The drone's nose shell gets bumped against van doors. I want a separate face piece for it that takes the scuffs, shows at a glance which end is the front, and can be replaced alone.

It sits on a flat field of the shell, which is 2.5 mm thick there. Datum is the middle between two 3.2 mm holes, 56 mm to each side. The flat field reaches 21 mm up over the middle 144 mm, then falls away at 45° on both sides. Downward it ends 18.7 mm below the datum, where the shell rounds away with a radius of 5 mm. The piece may stand out by up to 15 mm.

No fastener should show from the front; the shell is open from behind during assembly. It carries no load but knocks. Sun and pesticide, 1,000 a year.

A long shape with round ends suits this field, because its upper corners stay inside the 45° cuts. I make it 158 x 38 mm. Its lower edge reaches 0.3 mm past the flat, where the shell has rounded away by only 0.01 mm, so it still sits close. It rises 9 mm, with flanks that lean in by 20° above a 2 mm skirt, and a raised ring of 76 x 22 mm adds 1.5 mm in the middle.

ASA keeps its colour in the sun. The piece is moulded as a shell with a 2 mm wall, cored from behind, so the tool needs no slides.

Behind the face stand two bosses of 6.5 mm, on the shell's holes. Tapping screws of 2.9 mm come through the shell from inside into 2.3 mm pilots. The pilots stop 1.5 mm under the face, so nothing shows in front, and once the shell is off, two screws free a scuffed piece.

The model, in CadQuery:

```python
"""Nose bezel."""

import math
import cadquery as cq

BEZEL = (158, 38, 9)
BEZEL_WALL = 2
BEZEL_SKIRT = 2
BEZEL_SCREW = 56
BEZEL_EYE = (76, 22)
TAPPING_PILOT = 2.3
SIDES = (1, -1)


def tan(angle):
    return math.tan(math.radians(angle))


def bezel_body(inset=0):
    """A short skirt, and above it a slope to the face."""
    length, width = BEZEL[0] - 2 * inset, BEZEL[1] - 2 * inset
    draft = 2 * BEZEL_SKIRT * tan(1)
    skirt = cq.Workplane("XY").slot2D(length, width).extrude(BEZEL_SKIRT, taper=1)
    slope = (
        cq.Workplane("XY", origin=(0, 0, BEZEL_SKIRT))
        .slot2D(length - draft, width - draft)
        .extrude(BEZEL[2] - BEZEL_SKIRT - inset, taper=20)
    )
    return skirt.union(slope)


def bezel_room():
    screws = cq.Workplane("XY").pushPoints([(s * BEZEL_SCREW, 0) for s in SIDES])
    posts = screws.circle(6.5 / 2).extrude(BEZEL[2], taper=-1)
    pilots = (
        cq.Workplane("XY")
        .pushPoints([(s * BEZEL_SCREW, 0) for s in SIDES])
        .circle(TAPPING_PILOT / 2)
        .extrude(BEZEL[2] - 1.5)
    )
    return bezel_body(BEZEL_WALL).cut(posts).union(pilots)


eye = (
    cq.Workplane("XY", origin=(0, 0, BEZEL[2]))
    .slot2D(*BEZEL_EYE)
    .extrude(1.5, taper=20)
)
recess = (
    cq.Workplane("XY", origin=(0, 0, BEZEL[2] + 1.5))
    .slot2D(BEZEL_EYE[0] - 7, BEZEL_EYE[1] - 7)
    .extrude(-1.5, taper=20)
)

result = bezel_body().union(eye).cut(recess).cut(bezel_room())
```
